In a pair of locking pliers, a forged jaw is copper brazed between the two cheeks of a sheet-steel handle. Something has to hold the jaw in place on the way through the furnace.

- It passes through 3 mm holes in both cheeks and in the jaw's tang between them.
- The stack measures 12.3 mm over the outside of the cheeks, which are 2.5 mm thick each.
- It must draw the cheeks on to the tang and keep them there at brazing heat.
- Afterwards the braze carries the working load.
- Its ends stay visible on the finished tool and are handled, so they can't be sharp.
- It is fitted by hand at a bench; 50,000 are needed a year.

The pin only locates and clamps, so it needs no strength beyond its own setting. That allows soft cold-heading steel, C10C, which forms a second head without splitting and loses nothing in the furnace.

The shank is 2.9 mm, an easy push through three 3 mm holes that still fixes the jaw within 0.1 mm. Heads 4.6 mm across lap the holes by 0.8 mm all round and hold the cheeks on the tang. They are domed, 1.4 mm high, and smooth to the hand.

The first head is cold formed from wire. The second is set at the bench over the 12.3 mm stack. The pin is then brazed and nickel plated along with the handle.

CAD program (CadQuery, mm):

```python
"""Jaw pin."""

import math

import cadquery as cq

SMALL_RIVET = (2.9, 4.6, 1.4)
PLATE = 7                                       # the moving jaw, which swings between the same cheeks
FIXED_SHEET = 2.5
SIDE_PLAY = 0.15                                # the moving jaw's, each side; the tang is 7.2 thick, with 0.05 each side for the braze
CHEEKS = PLATE + 2 * (SIDE_PLAY + FIXED_SHEET)


def rivet(shank, head_d, head, grip):
    top = grip / 2 + head
    dome = ((head_d / 2) ** 2 + head ** 2) / (2 * head)
    half_angle = math.asin(head_d / 2 / dome) / 2
    mid_x = dome * math.sin(half_angle)
    mid_z = top - dome + dome * math.cos(half_angle)
    return (
        cq.Workplane("XZ")
        .moveTo(0, -top)
        .threePointArc((mid_x, -mid_z), (head_d / 2, -grip / 2))
        .lineTo(shank / 2, -grip / 2)
        .lineTo(shank / 2, grip / 2)
        .lineTo(head_d / 2, grip / 2)
        .threePointArc((mid_x, mid_z), (0, top))
        .close()
        .revolve(360, (0, 0), (0, 1))
    )


result = rivet(*SMALL_RIVET, CHEEKS)
```
